Eighty glass tubes, 15 mm in diameter, stand in a round rack, and this plate keeps their upper halves upright; 300 plates a year. Angles start at one tube row. There are 20 rows, 18° apart, with tubes at 61, 80, 99 and 118 mm radius. Four pillars with M3 threads support the plate from below at 121.5 mm radius, at −99° and every 90° on; nothing may stand proud above them. In the middle a 19 mm neck comes up through the plate from a 34 mm flange under it, which has three M3 threads at 13.5 mm radius, at 84°, 204° and 324°. A mark at 9° shows how the rack is put on. The full rack weighs 28 N and may be picked up by this plate, with wet hands or solvent on them. A fixed post stands 145 mm from the axis.

A hole pattern like this wants a sheet and a router, with no tool to pay for. Acetal takes solvent and water without swelling much, and is kind to glass.

The tube holes are 15.8 mm, so a tube drops in with 0.4 mm all round. That leaves webs of 3.2 mm between rings and 3.3 mm between neighbours on the inner ring, and I make the plate 4 mm thick to keep them stiff. The diameter is 255 mm: 1.6 mm of rim outside the outer holes, and 17.5 mm clear of the post.

The pillar holes lie midway between rows, where there is most material. They are countersunk to 7.4 mm so that the screw heads lie under the face. The middle hole is 19.3 mm, which centres the plate on the neck, and three 3.4 mm holes take the flange screws. A rounded notch in the rim, 2 mm deep, is the mark at 9°.

CAD program (build123d, mm):

```python
"""Top plate."""

import math
from build123d import *

CLEAR = {3: 3.4, 4: 4.5, 6: 6.6}
PILOT_PLAY = 0.15  # a side, in cut and routed holes
MARK_ANGLE = 9  # from the tube row at 0 degrees
MARK_W = 8
MARK_DEPTH = (1, 2)  # the second is the depth of the notch in this plate
ROWS = 20
RING_R = (61, 80, 99, 118)
GUIDE_D = 15.8
RACK_D = 255
RACK_T = 4
PILLAR_R = 121.5
PILLAR_ANGLE = -99
PILLARS = 4
PILLAR_SINK = 7.4  # for ISO 10642 M3, which lies under the face
STEM_COLLAR = (19, 7)
STEM_SCREW_R = 13.5
STEM_SCREW_ANGLE = 84


def polar(radius, angle):
    return radius * math.cos(math.radians(angle)), radius * math.sin(math.radians(angle))


STEM_SCREWS = [polar(STEM_SCREW_R, STEM_SCREW_ANGLE + angle) for angle in (0, 120, 240)]
PILLARS_AT = [polar(PILLAR_R, PILLAR_ANGLE + k * 360 / PILLARS) for k in range(PILLARS)]
RACK_MARK_AT = polar((RACK_D + MARK_W) / 2 - MARK_DEPTH[1], MARK_ANGLE)
TUBES_AT = [polar(radius, row * 360 / ROWS) for row in range(ROWS) for radius in RING_R]


def rack_plate(tube_hole, pillar_hole, centre_hole):
    with BuildSketch(mode=Mode.PRIVATE) as plate:
        Circle(RACK_D / 2)
        for places, diameter in ((TUBES_AT, tube_hole), (PILLARS_AT, pillar_hole), ([(0, 0)], centre_hole), ([RACK_MARK_AT], MARK_W)):
            with Locations(*places):
                Circle(diameter / 2, mode=Mode.SUBTRACT)
    return plate.sketch


with BuildPart() as plate:
    extrude(rack_plate(GUIDE_D, CLEAR[3], STEM_COLLAR[0] + 2 * PILOT_PLAY), amount=RACK_T)
    with Locations(*STEM_SCREWS):
        Hole(CLEAR[3] / 2)
    with Locations(*[(x, y, RACK_T) for x, y in PILLARS_AT]):
        CounterSinkHole(CLEAR[3] / 2, PILLAR_SINK / 2, counter_sink_angle=90)

result = plate.part
```
